The rear legs of a dresser are boards only 18 mm thick, and pushing the full dresser along a wall puts about 200 N sideways on each at the floor. A panel between them must keep them from folding.

Requirements, in mm (x from the middle, y from the case front, z from the floor):

- Legs: inner faces at x = -799.5 and 799.5, bored for 8 mm dowels, 12 deep, at y = 475, z = 56 and 120.
- Above: a rail with its underside at z = 159, covering y = 408 to 478, and to be glued to the panel.
- The panel's rear face may not pass y = 490.
- It must clear rugs and uneven floors by at least 15.
- Painted white like the case; bedroom humidity from 35 to 65%.
- 500 a year.

Depth is what braces the legs, so the panel fills the height from the rail down to 20 mm above the floor: 139 mm. The two dowels at each end stand 64 mm apart and resist the legs' turning.

I choose 18 mm plywood. A solid board of this height could swell almost 2 mm between dry and damp seasons, and would strain its glued dowels and the joint under the rail. Plywood stays put, and is cheap at a length of 1,599 mm.

It is a plain rectangle, cut on the router and painted. The dowel holes are 24 mm deep in its ends, because the legs take only 12 mm. Centred on y = 475, the panel overlaps the rail by 12 mm, which gives a glue line along its whole length.

The model, in CadQuery:

```python
"""Base panel. Here y is measured from the middle of its thickness, which stands 475 behind the case front; x and z are as in the brief."""

import cadquery as cq

WIDTH = 1645
OVERHANG = 5
BOARD = 18
CLEAR = 159  # under the rails and the sides
BASE_Z = 20
HALF = WIDTH / 2 - OVERHANG
INSIDE = HALF - BOARD
DOWEL_D = 8
DEEP = 24
BASE_ZS = [56, 120]

# its ash veneer isn't drawn
panel = cq.Workplane("XY", origin=(0, 0, BASE_Z)).box(
    2 * INSIDE, BOARD, CLEAR - BASE_Z, centered=(True, True, False)
)
for s in (-1, 1):
    dowels = (
        cq.Workplane("YZ", origin=(s * INSIDE, 0, 0))
        .pushPoints([(0, z) for z in BASE_ZS])
        .circle(DOWEL_D / 2)
        .extrude(-s * DEEP)
    )
    panel = panel.cut(dowels)

result = panel
```
